- Holds a vacuum pump's aluminium rotor down against the shoulder of its shaft.
- The rotor's seat face is the datum. The shaft hole there is 14 mm across, and the recess above it 24 mm.
- The shaft carries a left-hand M10 x 1 thread from 1 to 11 mm above the face. A 4.7 mm tip continues upward and must stay free.
- A fixed part hangs 11.7 mm above the face. If the rotor ever rises, it must stop against that part before its blades use up their 1.2 mm clearance, yet never touch in normal running.
- It spins at 54,000 rpm, clockwise from above, in vacuum and at up to 120 °C. It is tightened from above, inside the recess.
- We build 3,000 pumps a year, with one in each.

Besides clamping, this nut is the rotor's upper stop, and that sets its height. At 11 mm it leaves 0.7 mm below the fixed part, so the rotor stops with 0.5 mm of blade clearance left. The height also covers the whole shaft thread.

The left-hand thread suits the rotation: as the shaft speeds up clockwise, the lagging nut tends to tighten.

The outside is 18 mm, which gives a bearing ring 2 mm wide round the 14 mm hole, about 100 mm² on the aluminium. The upper half is milled to a 14 mm hexagon, 16.2 mm over its corners, so a thin socket fits in the 24 mm recess. The lower half stays round to keep the full seat. Six equal flats add no imbalance.

Turned 303 stainless needs no coating in vacuum. Spin loads it little: the rim moves at 5,655 x 0.009 = 51 m/s, and 7,900 x 51² is about 20 MPa.

The model, in build123d:

```python
"""Rotor nut, drawn upside down: z = 0 is its top, at the hexagon, and the round end at z = 11 sits on the rotor."""

from build123d import *

ROTOR_NUT = (10, 1, 18, 14, 11)
UP = (Align.CENTER, Align.CENTER, Align.MIN)
CUT = Mode.SUBTRACT


def make_ring(r0, r1, h):
    with BuildPart() as part:
        with BuildSketch():
            Circle(r1)
            Circle(r0, mode=CUT)
        extrude(amount=h)
    return part.part


nut = ROTOR_NUT

d, _, outside, flats, h = nut
with BuildPart() as part:
    add(make_ring(d / 2, outside / 2, h))
    with PolarLocations(flats / 2 + 2, 6, 30):
        Box(4, flats, h / 2, align=UP, mode=CUT)

result = part.part
```
